When a thruster drives ahead, its shaft tries to push two ball bearings back out of their housing. This part keeps them in.

The bearings are 6203, 40 mm outside, and their rear face is flush with the floor of a recess 76 mm across and 4 mm deep. Around the bearings the housing has solid metal that can be tapped. Only the outer ring may be touched; the inner ring and the 23 mm shaft turn. A rotor 46.4 mm across is already on the shaft, 14 mm behind the bearings, when this part is fastened.

Thrust is 400 N, with 800 N at peak. The part lives in clean oil. Make 36 a year.

A flat ring does this, cut by laser from 3 mm 6061 and drilled. It runs in oil, so it stays uncoated. The outside is 75 mm, which drops into the recess with 0.5 mm all round. The 34 mm hole leaves a 3 mm overlap on the bearing's outer ring and keeps well clear of what turns.

Four M4 screws stand on a 31 mm radius. Their 7 mm heads begin 27.5 mm from the axis, and the rotor ends at 23.2, so a driver passes beside it. That lets shaft, bearings and rotor go in as one assembly. The ring is part of it: its hole passes neither bearings nor rotor, so it must be slipped onto the shaft behind the bearings before the rotor goes on.

At 800 N each screw takes 200 N. The ring bends most midway between screws. Cut across there, each half is pushed with 400 N at 11.8 mm from the cut and held by two screws at 21.9 mm. That is 4.1 N m on two sections of 20.5 by 3 mm, or about 66 MPa; 6061-T6 yields at 240.

The model, in CadQuery:

```python
"""Bearing retainer. Bears on the outer rings; a driver reaches its screws past the rotor."""

import cadquery as cq

RETAINER_R, RETAINER_T = 37.5, 3

result = (
    cq.Workplane("XY")
    .circle(RETAINER_R)
    .circle(34 / 2)
    .extrude(RETAINER_T)
    .faces(">Z")
    .workplane(origin=(0, 0, RETAINER_T))
    .polarArray(31, 0, 360, 4)
    .hole(4.5)
)
```
